- One long side of a rover's body; it carries two wheels and their motors. One design serves both sides: 400 a year.
- Datum: middle of the outer face; x along, y up, z inward.
- Axles: x = ±95.25, y = -10.5. Each hub runs in two flanged bearings, 10 × 19 × 5 mm (flange 21 × 1 mm), whose flanges lie on z = 0 and z = 14. The wheel's middle is at z = -38.5, with 170 N in a kerb drop.
- Gearmotors: 12 mm spigot 6 mm long, shaft 22 mm long; the hub's inner end is at z = 17.5 and its D hole runs from z = 1.5 to 10.5. The gearbox's axis is 7 mm from the shaft, 40 degrees from upright towards x = 0. M3 holes, 3 mm usable, every 60 degrees on a 31 mm circle, the first 30 degrees off that line. 1.4 N m at stall.
- End walls: 2 mm sheet, inner faces x = ±126, flanges outside at y = ±27 as far as x = ±100, 8 mm bevels. M2.5 screws at x = ±105, z = 5.
- Lid and floor: gaskets on y = ±27; M2.5 screws at x = 0, ±78, ±111, z = 9.
- An 8 mm square antenna socket may stand at either end: y = 0, z from 12.5, in to x = 118.
- Splashes; low mass matters.

Bearing seats that must line up and threads in both long edges point to one solid piece: 6061-T6, milled from flat bar and anodised, 252 × 54 × 24 mm over the bosses.

Each pair of bearings shares one 19.02 mm through bore, so the two seats can't be out of line. Their centres are 11 mm apart, so the outer one takes 51 / 11 = 4.6 times the wheel's load, 780 N. Over 19 × 4 mm of seat that is 10 MPa.

Bosses of 40 mm rise to z = 24. The motor's spigot then ends at z = 18, 0.5 mm clear of the hub, and its shaft fills 8.5 mm of the D hole. Four M3 screws hold each motor; the circle's other two places would cut into the bearing seat. Their heads sink 2 mm into the outer face.

Two 63 × 46 mm pockets leave a 3 mm web and save about 170 g. Steps 2.2 mm deep take the end walls' flanges, and a relief at both ends clears the antenna socket on either side.

CAD program (FreeCAD, mm):

```python
"""Side wall. Lies on its outer face, with y up."""

from math import cos, radians, sin
import FreeCAD as App
import Part
from FreeCAD import Vector

BODY_W = 198
BODY_L = 256
WALL_H = 54
MID = 71  # height of the walls' middle
SKIN = 2
FLANGE = 28  # from an end wall's face to the edge of its flanges
SCREW_X, END_SCREW_Y, SIDE_SCREW_Y = 90, 111, 78
SIDE_SCREWS = (-END_SCREW_Y, -SIDE_SCREW_Y, 0, SIDE_SCREW_Y, END_SCREW_Y)
FRAME_X = 94
FRAME_Y = 105
FRAME_THREAD_L = 9
CLEAR = {2.5: 3.2, 3: 3.4, 4: 4.5, 5: 5.5}  # clearance holes; those for M2.5 take up the play of the bends
PITCH = {2: 0.4, 2.5: 0.45, 4: 0.7, 5: 0.8}  # coarse threads
RUN_OUT = 2.5  # pitches of tap drill under a blind thread
TYRE_D = 121
WHEELBASE = 190.5
AXLE_Z = TYRE_D / 2
SHAFT_OFFSET = 7
MOTOR_PCD = 31
MOTOR_LEAN = 40  # each gearbox leans toward the body's middle, clear of camera and switches
MOTOR_SCREWS = [(MOTOR_PCD / 2 * sin(radians(a)), SHAFT_OFFSET + MOTOR_PCD / 2 * cos(radians(a))) for a in (-90, -30, 30, 90)]
SIDE_T, SIDE_L, SIDE_BEVEL, SIDE_WEB = 14, BODY_L - 2 * SKIN, 9.2, 3
STEP_L, STEP_H = FLANGE - SKIN + 0.5, SKIN + 0.2  # with room for powder coat and sealant
POCKET_L, POCKET_H, POCKET_R, POCKET_AT = 63, 46, 6, 36.5
BOSS_D, BOSS_T, BOSS_BORE, HEAD_D, HEAD_DEPTH = 40, 24, 22.5, 6.5, 2  # the motors' seats, and counterbores for their screws
RELIEF_W, RELIEF_L, RELIEF_DEPTH, SIDE_THREAD_L = 16, 13, 5, 7
AXLES = [
    App.Placement(Vector(s * WHEELBASE / 2, AXLE_Z - MID, 0), App.Rotation(Vector(0, 0, 1), s * MOTOR_LEAN))
    for s in (-1, 1)
]
BEARING_D = 19
BEARING_EDGE = 0.3
BEARING_SEAT = BEARING_D + 0.02


def block(length, width, height, x=0, y=0, z=0):
    """Box centred on x and y, standing on z."""
    return Part.makeBox(length, width, height, Vector(x - length / 2, y - width / 2, z))


def upright_edges(shape):
    return [e for e in shape.Edges if abs(e.tangentAt(e.FirstParameter).z) > 0.999]


def tapped_hole(mouth, d, depth, s):
    inward = Vector(0, -s, 0)
    thread = Part.makeCylinder(d / 2, depth, mouth, inward)
    drill = Part.makeCylinder((d - PITCH[d]) / 2, depth + RUN_OUT * PITCH[d], mouth, inward)
    return thread.fuse(drill)


wall = block(SIDE_L, WALL_H, SIDE_T)
wall = wall.makeChamfer(SIDE_BEVEL, upright_edges(wall))

# steps for the end walls' flanges
steps = [
    block(2 * STEP_L, 2 * STEP_H, SIDE_T, sx * SIDE_L / 2, sy * WALL_H / 2)
    for sx in (-1, 1)
    for sy in (-1, 1)
]
pockets = []
for s in (-1, 1):
    pocket = block(POCKET_L, POCKET_H, SIDE_T, s * POCKET_AT, 0, SIDE_WEB)
    pockets.append(pocket.makeFillet(POCKET_R, upright_edges(pocket)))
# room for the antenna socket
reliefs = []
for s in (-1, 1):
    straight = RELIEF_L - RELIEF_W / 2
    slot = block(2 * straight, RELIEF_W, RELIEF_DEPTH, s * SIDE_L / 2, 0, SIDE_T - RELIEF_DEPTH)
    end = Part.makeCylinder(
        RELIEF_W / 2, RELIEF_DEPTH, Vector(s * (SIDE_L / 2 - straight), 0, SIDE_T - RELIEF_DEPTH)
    )
    reliefs.append(slot.fuse(end))
for tool in steps + pockets + reliefs:
    wall = wall.cut(tool)

for axle in AXLES:
    wall = wall.fuse(
        Part.makeCylinder(BOSS_D / 2, BOSS_T - SIDE_T, axle.multVec(Vector(0, SHAFT_OFFSET, SIDE_T)))
    )
    wall = wall.cut(Part.makeCylinder(BOSS_BORE / 2, BOSS_T, axle.multVec(Vector(0, 0, SIDE_T))))
    wall = wall.cut(Part.makeCylinder(BEARING_SEAT / 2, SIDE_T, axle.Base))
    for x, y in MOTOR_SCREWS:
        place = axle.multVec(Vector(x, y, 0))
        wall = wall.cut(Part.makeCylinder(CLEAR[3] / 2, BOSS_T, place))
        wall = wall.cut(Part.makeCylinder(HEAD_D / 2, HEAD_DEPTH, place))
wall = wall.removeSplitter()

# both edges of the bearings' seats
seat_edges = [
    e for e in wall.Edges if isinstance(e.Curve, Part.Circle) and abs(e.Curve.Radius - BEARING_SEAT / 2) < 1e-4
]
wall = wall.makeChamfer(BEARING_D / 2 + BEARING_EDGE - BEARING_SEAT / 2, seat_edges)

for s in (-1, 1):
    for places, inset, depth in ((SIDE_SCREWS, SCREW_X, SIDE_THREAD_L), ((-FRAME_Y, FRAME_Y), FRAME_X, FRAME_THREAD_L)):
        for x in places:
            mouth = Vector(x, s * WALL_H / 2, BODY_W / 2 - inset)
            wall = wall.cut(tapped_hole(mouth, 2.5, depth, s))

result = wall.removeSplitter()
Part.show(result)
```
